The index finger of a robot hand bends about one axis and spreads sideways by up to 16.5° about another, 17 mm below and square to it; this bracket joins the two, and 200 are needed a year. The first phalanx straddles it with a 10.6 mm fork on pins at the bending axis. Below, it straddles a post that reaches from 11.5 mm on the palm side of that axis to 1.5 mm behind it, and turns on pins with 6 mm journals. A drive link pushes on an M2 shoulder screw 17 mm from the spread axis, 75° from straight down toward the middle finger, and a spring pulls against it on a 2 mm pin at 16 mm and 45° on the same side. The finger's return spring hooks over another 2 mm pin, 6.5 mm from the bending axis and 55° from straight up toward the back, which also stops the finger when it is straight. Two tendons, each with 175 N at the motors' rated torque and 263 N at their peak, pass up the middle beside sensor wires, one of them between two 6.2 mm wide pulleys, and the fingertip carries 1 kg, 113 mm from the spread axis.

At peak the two tendons press the bracket on to its post with 526 N, while the fingertip tilts it with 9.81 N × 113 mm = 1.1 N m. Holding it on both sides of the post, 16 mm apart, turns that moment into 70 N. The more loaded bore then sees about 333 N, or 22 MPa on 6 × 2.5 mm.

It is milled from 7075-T6 in one piece with its crank, so no joint between them can work loose. Two 2 mm cheeks stand 6.4 mm apart, which leaves the pulleys, tendons and wires their way. They are 10.4 mm wide over all and enter the fork with 0.1 mm on each side.

The crank is 3 mm thick, with its hollow corners rounded, and carries the link's thread and the spring's pin. The leg behind the post is 2.5 mm. A slot through the floor passes the tendons, and two small holes in one cheek take the lacing that holds the wires.

CAD program (build123d, mm):

```python
"""Index knuckle. The origin lies on the bending axis; x points toward the thumb, y toward the back of the hand, z up the finger."""

import math
from collections import namedtuple
from build123d import *

FRAME_BACK = -14
FINGER_Y = -2.5
SPREAD_DROP = 17
HOLLOW = 3.2
INNER = 5.2
PIN_SEAT_D = 4.5
PIN_JOURNAL_D = 6
TIGHT_DOWEL = 2
AXIS_PULLEYS = [(-3, -3.4), (3.9, -3.4)]  # trap the PIP tendon at the MCP axis
MCP_SPRING_ARM = 6.5
MCP_SPRING_ANGLE = 55
LACE_D = 1.3
LACE_PITCH = 2.4
LACE_BRIDGE = 2
KNOT_D = 4
ROOT_TIE = (2.6, -8.6)
BASE_FRONT = FRAME_BACK - FINGER_Y
POST_BACK = 1.5
LEG_T = 2.5
KNUCKLE_FLOOR, CRANK_T, CRANK_HUB_R, LUG_R = (-13.2, -10.8), 3, 4.3, 2.5
LUGS = {"index": {"link": (17, 75), "spring": (16, 45)}, "middle": {"lock": (11, 0)}, "ring": {"link": (17, -75), "tie": (16, 0)}, "little": {"tie": (8.8, 0), "spring": (15, 20)}}
X, Y, Z = Vector(1, 0, 0), Vector(0, 1, 0), Vector(0, 0, 1)


def sin(angle):
    return math.sin(math.radians(angle))


def cos(angle):
    return math.cos(math.radians(angle))


def arm(radius, angle, z=0):
    """(y, z) of a pin at that radius from a joint at z, turned from the link's direction toward its back."""
    return radius * sin(angle), z + radius * cos(angle)


def lug(finger, use, lean=0):
    """(x, z) of a lug of a knuckle's crank, from the finger's root, when the finger leans toward +x."""
    radius, angle = LUGS[finger][use]
    return -radius * sin(angle + lean), -SPREAD_DROP - radius * cos(angle + lean)


SPRING_PIN = arm(MCP_SPRING_ARM, MCP_SPRING_ANGLE)


def side(x=0):
    """Sketch in (y, z); extrudes toward +x."""
    return Plane.YZ.offset(x)


def front(y=0):
    """Sketch in (x, z); extrudes toward the palm side, -y."""
    return Plane.XZ.offset(-y)


def level(z=0):
    return Plane.XY.offset(z)


def closed(corners):
    """A face from corners (start, middle or None, end): arcs joined by straight lines."""
    edges = []
    for (a, m, b), (following, _, _) in zip(corners, corners[1:] + corners[:1]):
        if m is not None:
            edges.append(Edge.make_three_point_arc(a, m, b))
        if (following - b).length > 1e-6:
            edges.append(Edge.make_line(b, following))
    return Face(Wire(edges))


def outline(*points):
    """A polygon through (u, v), or (u, v, radius) for a rounded corner."""
    corners = []
    for before, here, after in zip(points[-1:] + points[:-1], points, points[1:] + points[:1]):
        p = Vector(*here[:2])
        if len(here) == 2 or not here[2]:
            corners.append((p, None, p))
            continue
        u, v = (Vector(*before[:2]) - p).normalized(), (Vector(*after[:2]) - p).normalized()
        half = math.acos(u.dot(v)) / 2
        leg = here[2] / math.tan(half)
        corners.append((p + u * leg, p + (u + v).normalized() * (here[2] / math.sin(half) - here[2]), p + v * leg))
    return closed(corners)


def window(u0, v0, u1, v1, r=0):
    return outline((u0, v0, r), (u1, v0, r), (u1, v1, r), (u0, v1, r))


def hull(*circles):
    """A belt round circles (u, v, radius), given anticlockwise."""
    pairs = zip(circles, circles[1:] + circles[:1])
    normals = [math.atan2(b[1] - a[1], b[0] - a[0]) - math.acos((a[2] - b[2]) / math.dist(a[:2], b[:2])) for a, b in pairs]
    corners = []
    for (u, v, r), start, end in zip(circles, normals[-1:] + normals[:-1], normals):
        a, m, b = (Vector(u + r * math.cos(t), v + r * math.sin(t)) for t in (start, start + (end - start) % math.tau / 2, end))
        corners.append((a, m if r else None, b))
    return closed(corners)


Bore = namedtuple("Bore", "kind d at way depth through mouth", defaults=(True, 0))
COARSE = {1.6: 0.35, 2: 0.4, 2.5: 0.45, 3: 0.5, 4: 0.7, 6: 1}


def pilot_depth(hole):
    return hole.depth + 1.5 * COARSE[hole.d] + 0.1


def bores(holes):
    """What the holes take away."""
    cutters = []
    for h in holes:
        r = h.d / 2
        points = [(0, 0), (h.mouth / 2, 0), (r, h.mouth / 2 - r)] if h.mouth else [(0, 0), (r, 0)]
        points.append((r, h.depth))
        if h.kind == "tap" and not h.through:
            core = r - COARSE[h.d] / 2
            points += [(core, h.depth), (core, pilot_depth(h)), (0, pilot_depth(h) + core * 0.36)]
        elif h.kind == "ream" and not h.through:
            core = r - 0.075
            points += [(core, h.depth), (core, h.depth + 0.6), (0, h.depth + 0.6 + core * 0.36)]
        else:
            points.append((0, h.depth + 0.6 * r * (h.kind == "drill" and not h.through)))
        half = Face(Wire.make_polygon([(u, 0, v) for u, v in points]))
        cutters.append(Plane(h.at, z_dir=h.way).location * Solid.revolve(half, 360, Axis.Z))
    return cutters


def drill(holes):
    """Cuts the holes into the part that is being built."""
    if holes:
        add(bores(holes), mode=Mode.SUBTRACT)


def lacing_holes(at, way, across, wall):
    """Two holes, and between them the bridge that a bundle of wires is laced to; in a thick wall the knot is sunk."""
    sunk = round(wall - LACE_BRIDGE, 3)
    return [*(Bore("drill", LACE_D, Vector(at) + way * sunk + across * s * LACE_PITCH / 2, way, LACE_BRIDGE) for s in (-1, 1)), *[Bore("flat", KNOT_D, at, way, sunk, False)] * (sunk > 0)]


def cross_holes(spots, half, d=TIGHT_DOWEL, entry=1, kind="ream"):
    """Reamed or drilled in line through both cheeks, from the side of entry."""
    return [Bore(kind, d, (entry * half, y, z), X * -entry, 2 * half, mouth=d + 0.2) for y, z in spots]


def knuckle_cheek(root):
    """Side profile of the cheeks that carry the MCP pins, the two pulleys and the spring pin."""
    with BuildSketch() as cheek:
        add(hull((-4.6, root, 0), (4.1, root, 0), (*SPRING_PIN, 2), (0, 0, 4.2), (*AXIS_PULLEYS[0], 2)))
        add(outline((-9, KNUCKLE_FLOOR[1]), (-2.2, KNUCKLE_FLOOR[1], 1.6), (-2.2, -5.4, 1.6), (-3.9, -5.4), (-9, -0.3)), mode=Mode.SUBTRACT)  # the bent finger's anchor ears lie here
    return cheek.sketch


KNUCKLE_FRONT, KNUCKLE_BACK = BASE_FRONT - 0.1 - CRANK_T, POST_BACK + 0.1 + LEG_T


def knuckle_holes(finger):
    entry = -1 if finger == "ring" else 1
    kinds = {"link": ("tap", 2), "tie": ("tap", 2), "spring": ("ream", TIGHT_DOWEL), "lock": ("drill", 2.05)}
    return [*cross_holes([(0, 0)], INNER, PIN_SEAT_D, entry), *cross_holes([*AXIS_PULLEYS, SPRING_PIN], INNER, entry=entry),
            *lacing_holes((-INNER, *ROOT_TIE), X, Z, INNER - HOLLOW),
            Bore("ream", PIN_JOURNAL_D, (0, KNUCKLE_FRONT, -SPREAD_DROP), Y, KNUCKLE_BACK - KNUCKLE_FRONT, mouth=PIN_JOURNAL_D + 0.2),
            *(Bore(*kinds[use], front(KNUCKLE_FRONT).from_local_coords(lug(finger, use)), Y, CRANK_T + 0.1) for use in LUGS[finger])]


finger = "index"
drilled = True

under, floor = KNUCKLE_FLOOR
hub = (0, -SPREAD_DROP, CRANK_HUB_R)
leg = hull((INNER, floor, 0), (-INNER, floor, 0), hub)
with BuildPart() as part:
    with BuildSketch(side()):
        add(knuckle_cheek(under))
        add(window(KNUCKLE_FRONT, under, KNUCKLE_BACK, floor))
    extrude(amount=INNER, both=True)
    with BuildSketch(front(KNUCKLE_BACK)):
        add(leg)
    extrude(amount=LEG_T)
    with BuildSketch(front(KNUCKLE_FRONT)):  # the crank, with its hollow corners rounded
        add(leg)
        for use in LUGS[finger]:
            add(hull((0, -SPREAD_DROP, CRANK_HUB_R - 0.6), (*lug(finger, use), LUG_R)))
        offset(amount=2.1)
        offset(amount=-2.1)
    extrude(amount=-CRANK_T - 0.1 * (finger == "middle"))
    with BuildSketch(level(floor)):
        add(window(-HOLLOW, -8, HOLLOW, 8))
    extrude(amount=20, mode=Mode.SUBTRACT)
    with BuildSketch(level(floor)):  # tendon way
        add(window(-2.1, -9.9, 2.1, 1, 1.6))
    extrude(amount=under - floor, mode=Mode.SUBTRACT)
    drill(knuckle_holes(finger) if drilled else ())

result = part.part
```
